- Two pads per robot joint, so 2,000 a year.
- Each carries heat from a circuit board down into an aluminium rim; together they take about 4.5 W.
- The rim is a ring, 66 mm inside and 78 mm outside. Between two board screws, 120° apart, it is lowered over 105° of arc. Pockets for other screws' heads, 6 mm wide, cut 2.75 mm into its outer edge there, and take up to 16 mm² of metal from under a pad.
- The gap there is 0.8 mm, measured from the rim to the board's underside. Three M2.5 screws draw the board down onto solid lands.
- The board's underside carries live copper.
- The pad must stay in place while the board is lowered onto it, and must come off for service.
- Dry, up to about 70 °C.

The gap varies with the board's flatness, so the filler must be soft, insulating and thicker than the gap. Filled silicone sheet does this, and a steel-rule die cuts it in one stroke.

The sheet is 1 mm thick. Closing to 0.8 mm squeezes it by 20%, enough to touch both faces, while the lands stop the screws from crushing it.

The pad is a plain arc with the rim's full 6 mm width. It spans 102°, which leaves about 1 mm at each end so that it can't ride up onto a land.

Its area is π × (39² − 33²) × 102 / 360 = 384 mm², of which the pockets leave at least 368 mm² on metal. At 3 W/mK that gives 0.0008 / (3 × 0.000368) = 0.72 K/W. With two pads sharing 4.5 W, the drop is about 1.6 K.

One tacky side holds it to the rim during assembly, with no adhesive to clean off later.

The model, in build123d:

```python
"""Thermal pad."""

from build123d import *

RIM_BORE = 66
RIM_D = 78
PAD_T = 1
PAD_FROM = 54
PAD_TO = 156


def contour(corners):
    """Points (radius, z) of a turned contour. A corner is (diameter, z), or (diameter, z, chamfer)."""
    points = []
    for k, (d, z, *broken) in enumerate(corners):
        here = Vector(d / 2, z)
        if not broken:
            points.append((here.X, here.Y))
            continue
        for other in (corners[k - 1], corners[(k + 1) % len(corners)]):
            point = here + (Vector(other[0] / 2, other[1]) - here).normalized() * broken[0]
            points.append((point.X, point.Y))
    return points


def section(corners):
    """The half section of a turned piece."""
    with BuildSketch(Plane.XZ) as half:
        with BuildLine():
            Polyline(contour(corners), close=True)
        make_face()
    return half.sketch


def band(bore, outside, start, end, edge=0):
    """The half section of a plain ring, or of a groove."""
    corners = [(bore, start), (outside, start), (outside, end), (bore, end)]
    return section([(*corner, edge) for corner in corners] if edge else corners)


with BuildPart() as part:
    revolve(band(RIM_BORE, RIM_D, 0, PAD_T), Axis.Z, PAD_TO - PAD_FROM)

result = part.part
```
